An air cylinder pushes a slide through a 10 mm pin of unhardened steel (ISO 2338). The plate holds that pin on the slide's front and comes off to free the cylinder.

- Datum: the pin's axis, on the slide's front face. The slide has an opening 46 mm wide and 26 mm high around it.
- The cylinder's yoke starts 2.7 mm behind the face. The pin reaches 16 mm behind the face, so 13.3 mm of it works in the yoke.
- Force: 483 N sideways, in both directions, at every stroke.
- Room: an arm's flange begins 45 mm below the axis, and cable openings begin 48 mm to each side.
- The slide is aluminium, 20 mm thick.
- 20 a year, in a dry hall.

The pin stands out like a short cantilever, so the plate's thickness decides how hard it presses on its hole. The force acts 2.7 + 6.7 = 9.4 mm behind the plate. In 8 mm of plate, of which 7 mm grip the pin between the chamfers, the pressure at the hole's edge is about 83 MPa, which 6061-T6 bears easily, and the moving slide stays light.

The pin is pressed into a 9.98 mm hole with a lead-in. Six countersunk M5 screws hold the plate, three on each side at ±34 mm, outside the slide's opening.

The plate is 84 mm wide, which keeps the cable openings clear. It reaches 42 mm down, 3 mm short of the flange, and 56 mm up. It is milled from sawn plate in two set-ups and anodised.

The model, in build123d:

```python
"""Pin plate."""

from build123d import *

FRONT = (0, -1, 0)
BELOW = (Align.CENTER, Align.CENTER, Align.MAX)


def pair(half, centre=0):
    return (centre - half, centre + half)


def grid(us, vs):
    return [(u, v) for u in us for v in vs]


CLEAR = {3: 3.4, 4: 4.5, 5: 5.5, 6: 6.6, 8: 9, 10: 11}
CONE = 2.24  # ISO 10642 head over thread diameter
LEAD_IN, PRESS = 0.5, 0.02
YOKE_PIN = 10
PIN_PLATE_W, PIN_PLATE_Z, PIN_PLATE_T, PIN_PLATE_HOLES = 84, (-42, 56), 8, grid(pair(34), (-28, 8, 44))


def facing(point, way, along=None):
    """The place at point whose z axis points along way."""
    return Plane(origin=point, x_dir=along, z_dir=way).location


def spots(way, level, pattern):
    """Places on the face that looks along way and lies at level; pattern gives the two other coordinates."""
    k = [abs(v) for v in way].index(1)
    return [facing((*p[:k], level, *p[k:]), way) for p in pattern]


def block(xs, ys, zs, mode=Mode.ADD):
    with Locations((sum(xs) / 2, sum(ys) / 2, sum(zs) / 2)):
        Box(abs(xs[1] - xs[0]), abs(ys[1] - ys[0]), abs(zs[1] - zs[0]), mode=mode)


def drilled(way, level, pattern, d, depth):
    with Locations(*spots(way, level, pattern)):
        Cylinder(d / 2, depth, align=BELOW, mode=Mode.SUBTRACT)


def coned(way, level, pattern, wide, narrow):
    with Locations(*spots(way, level, pattern)):
        Cone(narrow / 2, wide / 2, (wide - narrow) / 2, align=BELOW, mode=Mode.SUBTRACT)


def countersunk(way, level, pattern, size, depth):
    drilled(way, level, pattern, CLEAR[size], depth)
    coned(way, level, pattern, CONE * size, CLEAR[size])


def seat(way, level, pattern, d, depth):
    """A reamed or bored fit with its lead-in."""
    drilled(way, level, pattern, d, depth)
    coned(way, level, pattern, d + 2 * LEAD_IN, d)


with BuildPart() as plate:
    block(pair(PIN_PLATE_W / 2), (-PIN_PLATE_T, 0), PIN_PLATE_Z)
    countersunk(FRONT, -PIN_PLATE_T, PIN_PLATE_HOLES, 5, PIN_PLATE_T)
    seat(FRONT, -PIN_PLATE_T, [(0, 0)], YOKE_PIN - PRESS, PIN_PLATE_T)

result = plate.part
```
